A pipette's measured stroke ends when this part, carried on the volume spindle, lands on a stop sleeve. Turning the spindle raises or lowers it; it must not turn itself.

Datum: the upper face of a clip on the spindle. The spindle has an 8 mm thread of 2 mm lead from 0 to 15, and a 9 mm collar whose underside is at 18. Clip and collar are the end stops, and must allow 10 mm of travel between them. The sleeve's rim, 10.2 to 11.1 mm in diameter, lies 0.5 below the datum at rest.

The surrounding shell has a bore of at least 14.4 mm. Along it runs a rail 3.6 mm wide, its inner face 5.9 to 6.1 mm from the axis.

The thumb may press with 30 N at the stop, and the user may turn with 0.15 N·m at either end. Rotational play may cost no more than 0.01 mm of height. The knob is removed before steaming. Make 20,000 a year.

Clip and collar are 18 mm apart and the travel is 10, so the nut is 8 mm long. It is moulded in acetal, which slides well on a steel thread, and the thread is formed on a core that unscrews.

The body is 11.6 mm across at its foot and so covers the whole rim of the sleeve. That rim has about 15 mm², and 30 N gives 2 MPa. The wall outside the thread is 1.8 mm.

A 14 mm flange, 2.5 thick, carries the key slot at the top. The slot is 3.7 mm wide on the 3.6 mm rail. Its 0.1 mm of play at 6.3 mm radius is 0.9 degrees, or 0.005 mm of height.

At the end stops the rail takes 150 / 6.3 = 24 N on roughly 2 mm² of flange, about 12 MPa, which acetal bears easily. The flange lets the slot bite at this radius without thickening the whole body.

The part in build123d (millimetres):

```python
"""Stop nut, from its foot, which is at the brief's datum only when the nut stands on the clip."""

from math import radians, tan
from build123d import *

DRAFT = 0.6  # degrees, on the body's outside; flange, slot and bore are straight
SLOPE = tan(radians(DRAFT))
UP = (Align.CENTER, Align.CENTER, Align.MIN)
DOWN = (Align.CENTER, Align.CENTER, Align.MAX)
KEYED = (Align.CENTER, Align.MIN, Align.MIN)
SCREW_D = 8
NUT_D, NUT_L, NUT_FLANGE_D, NUT_FLANGE_T = 11.6, 8, 14, 2.5
RAIL_W = 3.6
RAIL_R = 5.9


def revolved(*outline):
    """The solid of an outline of (radius, z) about the axis."""
    with BuildPart() as solid:
        with BuildSketch(Plane.XZ):
            Polygon(*outline, align=None)
        revolve(axis=Axis.Z)
    return solid.part


def drafted(d, z0, z1, x=0, y=0, way=1):
    """A round of diameter d at z0, which widens toward z1 as a core does, or narrows (way=-1) as a boss does."""
    return Pos(x, y) * revolved((0, z0), (d / 2, z0), (d / 2 + way * SLOPE * abs(z1 - z0), z1), (0, z1))


with BuildPart() as nut:
    add(drafted(NUT_D, 0, NUT_L))
    with Locations((0, 0, NUT_L)):
        Cylinder(NUT_FLANGE_D / 2, NUT_FLANGE_T, align=DOWN)
    with Locations((0, RAIL_R - 0.15)):  # straddles the shell's rail
        Box(RAIL_W + 0.1, 2, NUT_L, align=KEYED, mode=Mode.SUBTRACT)
    Cylinder(SCREW_D / 2, NUT_L, align=UP, mode=Mode.SUBTRACT)

result = nut.part
```
